- Closes the open end of a greased gear unit at a robot's shoulder.
- Datum: the gear's end face, 90 across.
- The gear's mouth is 66 across. Its floor, 2.5 down, is a thin steel diaphragm that must not be touched.
- An O-ring, 1.5 thick, lies in the gear's face between diameters 70 and 74 and needs a flat face over it.
- Twelve M3 screws on an 84 circle clamp the gear to the arm from this side. They pass 18.5 of gear and then find 6.5 of thread.
- The joint's 90 N m peak passes from gear to arm by that clamping.
- 13 mm is free above the gear's face, screw heads included.
- Indoor use, 1,000 a year.

This lid also lies under the heads of the screws that clamp the gear, so it has to be flat and stiff as well as tight. A disc turned from 6061-T6 gives a true sealing face and a concentric spigot in one part.

The disc is 90 mm across, like the gear, and 5 mm thick. That lets M3 x 30 screws use the whole thread: 30 - 5 - 18.5 = 6.5 mm. With their heads the stack is 8 mm high, inside the 13 mm allowed.

A spigot of 65.97 mm centres the cap in the mouth. It is 2 mm long, which leaves 0.5 mm to the diaphragm.

The O-ring's groove is in the gear, so the cap's face stays plain. Twelve 3.4 mm holes are drilled in a jig. They lie outside the seal, so grease does not reach them.

The model, in build123d:

```python
"""J2 cap."""

from typing import NamedTuple
from build123d import *

REAR = Vector(1, 0, 0)
CABLE = Vector(0, 1, 0)
UP = Vector(0, 0, 1)
HANGING = (Align.CENTER, Align.CENTER, Align.MAX)


class Holes(NamedTuple):
    """Like holes, by their mouths. kind: drill, ream or tap. A through hole's depth is the wall that it passes."""
    name: str
    points: list
    out: Vector
    d: float
    depth: float
    kind: str = "drill"
    blind: bool = False
    pitch: float = 0


class Gear(NamedTuple):
    """A hat-type strain wave unit. Heights count from the flexspline's flange."""
    od: float
    outer_pcd: float
    outer_n: int
    spline_d: float
    inner_pcd: float
    inner_n: int
    thread: float
    flange: float
    ring: float
    race: float
    stack: float
    teeth_d: float
    pilot: float
    roller_d: float
    mouth: float


class Turned(NamedTuple):
    """A turned piece about z: its outside and its bore as steps (diameter, from, to)."""
    outside: list
    inside: list = ()
    edge: float = 0.4


def facing(at, out, spin=0):
    """The place at a point whose z points along out."""
    across = CABLE if abs(out.X) > 0.99 else REAR - out * out.X
    return Plane(origin=at, x_dir=across, z_dir=out).location * Rot(0, 0, spin)


def spot(place, *point):
    """Where a point of a placed piece lies."""
    return (place * Pos(Vector(*point))).position


def ring(at, out, pcd, count, first=None):
    """The points of a bolt circle; the first lies half a step round unless it is given."""
    first = 180 / count if first is None else first
    return [spot(facing(at, out, first + 360 * k / count), pcd / 2, 0, 0) for k in range(count)]


PITCH = {2: 0.4, 2.5: 0.45, 3: 0.5, 4: 0.7, 5: 0.8, 6: 1, 8: 1.25}
CLEAR = {2: 2.4, 2.5: 2.9, 3: 3.4, 4: 4.5, 5: 5.5, 6: 6.6}
PLAY = 0.03  # a pilot or journal is this much under its bore
SIZE_20 = Gear(od=90, outer_pcd=84, outer_n=12, spline_d=70, inner_pcd=62, inner_n=16, thread=3, flange=3, ring=18.5, race=21.5, stack=29, teeth_d=51, pilot=54, roller_d=72, mouth=66)
J2_CAP = Turned([(SIZE_20.mouth - PLAY, -2, 0), (SIZE_20.od, 0, 5)])


def flange_holes(name, thickness, pcd, count, thread, first=None):
    return Holes(name, ring(UP * thickness, UP, pcd, count, first), UP, CLEAR[thread], thickness)


J2_CAP_DRILLING = [flange_holes("ring screws", 5, SIZE_20.outer_pcd, SIZE_20.outer_n, 3)]


def drill(*groups):
    """Cuts groups of holes into the piece that is being built."""
    for g in groups:
        with Locations(*[facing(p, g.out) for p in g.points]):
            Cylinder(g.d / 2, g.depth, align=HANGING, mode=Mode.SUBTRACT)
            if g.blind:
                Cylinder(core_size(g) / 2, core_depth(g), align=HANGING, mode=Mode.SUBTRACT)


def core_size(g):
    """The drill that goes before a tap or a reamer."""
    if g.kind == "tap":
        size = g.d - (g.pitch or PITCH[g.d])
        return round(size, 2) if size < 3 else round(size + 0.01, 1)
    return round(g.d - 0.2, 1) if g.kind == "ream" else g.d


def core_depth(g):
    return g.depth + {"tap": 2 * (g.pitch or PITCH.get(g.d, 1)), "ream": 0.8, "drill": 0}[g.kind]


def half_section(points):
    """The sketch to revolve about z, from corners (radius, z)."""
    with BuildSketch(Plane.XZ) as sketch:
        with BuildLine():
            Polyline(*points, close=True)
        make_face()
    return sketch.sketch


def stepped(steps, edge, way):
    """The corners (radius, z) along steps, with every proud edge broken; way is 1 outside and -1 in a bore."""
    corners = []
    for k, (d, start, end) in enumerate(steps):
        proud = [not 0 <= i < len(steps) or way * (d - steps[i][0]) > 3 * edge for i in (k - 1, k + 1)]
        corners += [(d / 2 - way * edge, start), (d / 2, start + edge)] if proud[0] else [(d / 2, start)]
        corners += [(d / 2, end - edge), (d / 2 - way * edge, end)] if proud[1] else [(d / 2, end)]
    return corners


def turned(shape, *drilling):
    start, inside = shape.outside[0][1], stepped(shape.inside, shape.edge, -1)
    floor = shape.inside[0][1] if inside else shape.outside[-1][2]
    if floor > start:
        inside = [(0, start), (0, floor)] + [(r, floor) for r, _ in inside[1:2]] + inside[2:]
    with BuildPart() as piece:
        revolve(half_section(stepped(shape.outside, shape.edge, 1) + inside[::-1]))
        drill(*drilling)
    return piece.part


result = turned(J2_CAP, *J2_CAP_DRILLING)
```
